An upright bar is wanted for the arm of a positioning stage, 200 a year. It stands between a foot plate and a tool plate whose facing sides are 302 mm apart. Both plates have countersunk holes for M5 screws, 24 mm either side of the arm's centre along the crosswise travel. The foot is 66 mm wide in that direction. Two ribs stand in front of the bar and behind it, with their near edges 5 mm from the centre. The tool plate carries 25 kg, and the crosswise axis starts and stops at up to 2 m/s², which puts 50 N on the bar's top. The tool should move as little as possible.

Stiffness decides here, not strength. The bar stands with its wide side along the crosswise travel and uses the foot's full 66 mm; the ribs leave room for a thickness of 10 mm. Taken alone as a cantilever, it bends 50 × 302³ / (3 × 69,000 × 10 × 66³ / 12) = 0.03 mm under the 50 N.

I mill it from 6061-T6 flat bar, which already has nearly the right section, and anodise it black. Steel would be stiffer, but the axis has to move its weight and the gain would be about 0.02 mm.

Each end has two blind M5 threads, 15 mm deep and 48 mm apart. A stop pulls on one of them with about 50 × 302 / 48 = 315 N. Both ends are alike, so the bar can't be fitted upside down.

The model, in build123d:

```python
"""Arm web."""

import functools
from build123d import *

PITCH = {2.5: 0.45, 3: 0.5, 4: 0.7, 5: 0.8}
TAP_DRILL = {3: 2.5, 4: 3.3, 5: 4.2}
RUN_OUT = 3  # pitches of drilled hole under a blind thread
ARM_W = 66
ARM_H = 302
ARM_T = 10
WEB_SCREWS = (-24, 24)
ARM_TAP = 15
LOW = (Align.CENTER, Align.CENTER, Align.MIN)


def spot(at, way, across=None):
    """A place whose z axis points out of a face."""
    return Plane(origin=at, z_dir=way, x_dir=across).location


def drill_depth(d, depth):
    return depth + RUN_OUT * PITCH[d]


def blind_thread(d, depth):
    """Cuts a tapped blind hole at each current location."""
    Hole(d / 2, depth)
    Hole(TAP_DRILL[d] / 2, drill_depth(d, depth))


def arm_bar(width, holes):
    with BuildPart() as bar:
        Box(width, ARM_T, ARM_H, align=LOW)
        with Locations(*[spot((x, 0, z), (0, 0, way)) for x in holes for z, way in ((0, -1), (ARM_H, 1))]):
            blind_thread(5, ARM_TAP)
    return bar.part


@functools.cache
def make_arm_web():
    return arm_bar(ARM_W, WEB_SCREWS)


result = make_arm_web()
```
